Close the back of the mower's hood, and give the hood its rear support. All positions are in mm from the machine's middle at ground level, x forward, y to either side, z up.

The hood's sides end on sloping lines from (-262, ±351, 544) to (-330, ±371.5, 458). Below is the roof of the control box, level at z = 458, with M6 nuts at x = -345, y = ±264 and ±354. A console stands on that roof between y = -239 and 239. At the top, the roof strips of the two sides leave an opening between y = ±252. The lid is locked by an M5 thumb screw that comes down at (-246, 0), at roof level z = 544, and needs a thread there.

It lives outdoors over a shaking engine. One per machine, 300 machines a year.

The sides set the slope, 86 mm of rise over 68 mm of run, so the panel is a plain trapezium with flanges. I fold it from one sheet of 1.5 mm DC01.

At the bottom the console is in the way, so there is no full-width flange. Two feet turn back onto the box instead, each 26 mm deep, from y = 246 outward. They clear the console by 7 mm, and each has two 6.6 mm holes, 15 mm behind the bend, where a driver reaches them from above.

At the top a flange runs 32 mm forward between the roof strips, 3 mm short of each. It stiffens the upper edge and carries the lid's lock: a 6.4 mm hole for a pressed-in M5 nut, since 1.5 mm of sheet is too thin for a thread that is used at every service.

The sloping edges are welded to the sides, and the whole is coated with the hood.

CAD program (CadQuery, mm):

```python
"""Rear panel."""

import math
import cadquery as cq

CLEAR = {3: 3.4, 4: 4.5, 5: 5.5, 6: 6.6, 8: 9, 10: 11, 12: 13.5}  # clearance holes
CLINCH_HOLE = {4: 5.4, 5: 6.4, 6: 8.7}
EDGE_BREAK = 0.3  # brushed onto both faces of the large blanks before they are folded, and drawn on those that a hand meets
BOX_TOP = 458
SKIN = 1.5
NOSE_CHEEK = (435, 372, 456)
ROOF_Z = 544
ROOF_REAR = -262
ROOF_INNER_Y = 252
SIDE_LEAN = 0.24
SLOPE_FOOT = -330
REAR_FOOT, REAR_SCREW_Y = (26, 246), (264, 354)  # width and inner end of the feet on the control box
LATCH_X = -246
RELIEF = 2  # width of the reliefs beside the bends


def flank_y(z):
    """Half the width between the flanks at height z."""
    return NOSE_CHEEK[1] - SIDE_LEAN * (z - NOSE_CHEEK[2])


# Closes the hood behind, and stands on the control box on two feet
top_y, foot_y = flank_y(ROOF_Z), flank_y(BOX_TOP) - 0.6
heel_y = REAR_FOOT[1]
roof_y = ROOF_INNER_Y - 3
run, rise = ROOF_REAR - SLOPE_FOOT, ROOF_Z - BOX_TOP
length = math.hypot(run, rise)
angle = math.degrees(math.atan2(rise, run))

# Bends have an inner radius of SKIN; the setbacks are measured on the lower face
foot_setback = 2 * SKIN * math.tan(math.radians(angle / 2))
roof_setback = SKIN * math.tan(math.radians(angle / 2))


def bend(x, z, y0, y1, axis_height):
    """Bend from the end of a level flange at x to the slope, about an axis at axis_height over the flange's lower face."""
    return (
        cq.Workplane("YZ", origin=(x, 0, z))
        .moveTo(y0, 0)
        .lineTo(y1, 0)
        .lineTo(y1, SKIN)
        .lineTo(y0, SKIN)
        .close()
        .revolve(angle, (0, axis_height), (-1, axis_height))
    )


# Sloping sheet, with its edges broken on both faces
slope = cq.Plane(origin=(SLOPE_FOOT, 0, BOX_TOP), xDir=(0, -1, 0), normal=(-rise, 0, run))
sheet = (
    cq.Workplane(slope)
    .polyline([(-foot_y, 0), (foot_y, 0), (top_y, length), (-top_y, length)])
    .close()
    .extrude(SKIN)
    .edges(cq.selectors.PerpendicularDirSelector(slope.zDir))
    .chamfer(EDGE_BREAK)
)

# Room for the bends, with a relief where the sheet's edge runs on
foot_notch = (
    cq.Workplane(slope)
    .polyline([
        (heel_y - RELIEF, -1),
        (foot_y + 5, -1),
        (foot_y + 5, foot_setback),
        (heel_y, foot_setback),
        (heel_y, foot_setback + SKIN),
        (heel_y - RELIEF, foot_setback + SKIN),
    ])
    .close()
    .extrude(SKIN)
)
roof_notch = (
    cq.Workplane(slope)
    .polyline([
        (-roof_y - RELIEF, length + 1),
        (-roof_y - RELIEF, length - roof_setback - SKIN),
        (-roof_y, length - roof_setback - SKIN),
        (-roof_y, length - roof_setback),
        (roof_y, length - roof_setback),
        (roof_y, length - roof_setback - SKIN),
        (roof_y + RELIEF, length - roof_setback - SKIN),
        (roof_y + RELIEF, length + 1),
    ])
    .close()
    .extrude(SKIN)
)

# Foot with its screw holes; the bend stops short of both ends
bend_end = foot_y - (foot_y - top_y) * foot_setback / length
foot = (
    cq.Workplane("XY", origin=(SLOPE_FOOT - REAR_FOOT[0], heel_y, BOX_TOP))
    .box(REAR_FOOT[0] - foot_setback, foot_y - heel_y, SKIN, centered=False)
    .edges("not(|Z or >X)")
    .chamfer(EDGE_BREAK)
    .faces(">Z")
    .workplane(origin=(SLOPE_FOOT - 15, 0, 0))
    .pushPoints([(0, y) for y in REAR_SCREW_Y])
    .hole(CLEAR[6])
    .union(bend(SLOPE_FOOT - foot_setback, BOX_TOP, heel_y + SKIN, bend_end - SKIN, 2 * SKIN))
)

# Flange under the roof, with the hole for the latch
roof = (
    cq.Workplane("XY", origin=(ROOF_REAR + roof_setback, -roof_y, ROOF_Z))
    .box(32 - roof_setback, 2 * roof_y, SKIN, centered=False)
    .edges("not(|Z or <X)")
    .chamfer(EDGE_BREAK)
    .faces(">Z")
    .workplane(origin=(LATCH_X, 0, 0))
    .hole(CLINCH_HOLE[5])
    .union(bend(ROOF_REAR + roof_setback, ROOF_Z, -roof_y, roof_y, -SKIN))
)

panel = (
    sheet.cut(foot_notch)
    .cut(foot_notch.mirror("XZ"))
    .cut(roof_notch)
    .union(foot)
    .union(foot.mirror("XZ"))
    .union(roof)
)

result = panel
```
